- Purpose: keep two rotary spools and a plug from being pushed out of a hydraulic block by the oil.
- Datum: the point midway between the spool axes, on the block's flat lower face; x points to the damper's barrel.
- Spools: axes 7.5 mm either side of the datum. A 5 mm stem leaves each bore downward and turns. Round it a thrust washer of 6.9 mm outer diameter lies flush with the face.
- Plug: 5.8 mm across, at the datum.
- Force: 15 bar behind each 7 mm spool and the 5 mm plug.
- Two tapped M2.5 holes at x = 6.8 mm, 10.8 mm either side.
- The barrel's flat side is at x = 10.8 mm. A motor case, 17.8 × 30.8 mm outside at its mouth and with walls of 1.2 mm, closes against the plate from below, and its far wall is at x = -7 mm.
- Quantity: 6,000 a year.

The oil pushes with 1.5 MPa on two 7 mm spools and a 5 mm plug: 2 × 58 + 29 = 145 N. A flat plate on two screws holds all three.

It is 2 mm of stainless 420. The spools lie 6.8 mm from the screw line, so the bending moment is about 1.0 N m. Across that line 25 mm of width is left beside the screw holes, which gives 60 MPa. As a plain outline with four holes it suits laser cutting, and it is hardened afterwards.

The stems pass through 5.5 mm holes with 0.25 mm of clearance all round. That leaves a lip 0.7 mm wide under each thrust washer. Between the holes 9.5 mm stays solid, on which the plug rests.

At 17.6 × 30.8 mm the plate covers the motor case's mouth and stops 0.2 mm short of the barrel.

The part in OpenSCAD (millimetres):

```openscad
// Valve plate. The brief's datum lies at (-23, 0, 52) here; x points the same way, and z points up into the block.

$fn = 96;
eps = 0.01;

SIDES = [1, -1];
BLOCK_BOTTOM = 52;
BARREL_FLAT = -12.2;
VALVE_X = -23;
VALVE_Y = 7.5;
STEM_D = 5;
PLATE_Z = 50;
PLATE_SCREW = [-16.2, 10.8];
CASE_X = [-30, BARREL_FLAT];
CASE_HALF = 15.4;
CORNER_R = 2;

VALVE_PLATE = [CASE_X[1] - 0.2 - CASE_X[0], 2 * CASE_HALF];
VALVE_PLATE_HOLES = [
    [VALVE_X, VALVE_Y, STEM_D + 0.5],
    [PLATE_SCREW[0], PLATE_SCREW[1], 2.9]
];

module outline() {
    offset(r = CORNER_R)
        offset(delta = -CORNER_R)
            translate([CASE_X[0], -CASE_HALF])
                square(VALVE_PLATE);
}

module plate() {
    difference() {
        translate([0, 0, PLATE_Z])
            linear_extrude(BLOCK_BOTTOM - PLATE_Z)
                outline();
        for (h = VALVE_PLATE_HOLES, side = SIDES)
            translate([h[0], side * h[1], PLATE_Z - eps])
                cylinder(d = h[2], h = 5);
    }
}

plate();
```
